Splashes must not get under a small cable box that is screwed to the side of an actuator. The box's underside is 29.6 mm square; from its centre, hard stops 0.7 mm high fill the corners beyond 10 mm in both x and y, where the screws pass, and two round stops of 4.2 mm stand at x = ±9.5 mm, y = 3 mm. All wire openings lie within 11.6 mm of the centre along one axis and 6.5 mm along the other, in either direction, so the seal has to run round this cross; a seam in the actuator's side crosses its path with a step of up to 0.05 mm. Yearly volume is 3,000.

A seam with a step calls for something soft, so the gasket is closed-cell foam, 1 mm thick. The stops squeeze it to 0.7 mm, or by 30%, however hard the screws are tightened. That takes up the 0.05 mm step easily.

It is one closed band, 3.2 mm wide, in the shape of a cross. Outside it spans 29.6 mm, the full underside of the box. Its arms are 19.4 mm wide, which keeps it 0.3 mm off the corner stops and leaves the corner screws outside the sealed area. Inside, the cross is 23.2 mm long and 13 mm wide each way, so wires and round stops stay within it.

A steel-rule die cuts the flat shape in one stroke. Corners are rounded to 0.5 mm. The outline is the same after a quarter turn, so it cannot be fitted wrongly.

The model, in CadQuery:

```python
"""Box gasket."""

import cadquery as cq

BOX = 30
GASKET_T = 1
GASKET_W = 3.2
GASKET_NOTCH = 5.3
GASKET_SPAN, GASKET_R = 29.6, 0.5


def gasket_outline():
    arm, span = BOX - 2 * GASKET_NOTCH, GASKET_SPAN
    return (
        cq.Sketch()
        .rect(span, arm)
        .rect(arm, span)
        .rect(span - 2 * GASKET_W, arm - 2 * GASKET_W, mode="s")
        .rect(arm - 2 * GASKET_W, span - 2 * GASKET_W, mode="s")
        .clean()
    )


gasket = (
    cq.Workplane("XY")
    .placeSketch(gasket_outline())
    .extrude(GASKET_T)
    .edges("|Z")
    .fillet(GASKET_R)
)

result = gasket
```
